- Keeps dust and swarf out of two key holes in the top of an aluminium housing. Fitters take it off to reach screws inside, then press it back.
- Holes: 4 mm, 13.5 mm apart, at least 10 mm long, with mouths opened to 4.3 mm. Moving parts lie beyond them.
- The housing's edge runs parallel to the line of holes, 3.7 mm from it.
- On the other side, two nuts turn on axes 8.3 mm from that line and 20 mm apart, placed evenly about the holes. Their corners reach 4.6 mm.
- No pressure. Grease inside, 5 to 50 °C.
- 3,000 a year.

It has to hold without a screw and come off by hand, so it is rubber: nitrile, because of the grease. One compression moulding, parted at the underside, covers both holes.

Two pegs of 4.4 mm go into the 4 mm holes. The 0.2 mm squeeze all round holds the cap and seals. They are 3 mm long, far short of the moving parts, and their ends are chamfered to 3.2 mm so that they find the holes.

The plate is 18 × 6.8 × 1.2 mm. That covers both mouths, stays 0.3 mm inside the housing's edge and, with 2 mm corners, clears the turning nuts by 0.9 mm. The upper edge is rounded by 0.6 mm.

CAD program (CadQuery, mm):

```python
"""Cap."""

import cadquery as cq

EDGE = 0.3
RUBBER_GRIP = 0.2  # on the radius
KEY_PITCH = 13.5
KEY_HOLE_D = 4
CAP_LENGTH = 18
CAP_WIDTH = 6.8
CAP_CORNER = 2
CAP_THICKNESS = 1.2
CAP_PEG_LENGTH = 3

pegs = (
    cq.Workplane("XY")
    .pushPoints([(-KEY_PITCH / 2, 0), (KEY_PITCH / 2, 0)])
    .circle(KEY_HOLE_D / 2 + RUBBER_GRIP)
    .extrude(-CAP_PEG_LENGTH)
)

cap = (
    cq.Workplane("XY")
    .rect(CAP_LENGTH, CAP_WIDTH)
    .extrude(CAP_THICKNESS)
    .edges("|Z")
    .fillet(CAP_CORNER)
    .faces(">Z")
    .edges()
    .fillet(CAP_THICKNESS / 2)
    .union(pegs)
    .faces("<Z")
    .edges()
    .chamfer(2 * EDGE)
)

result = cap
```
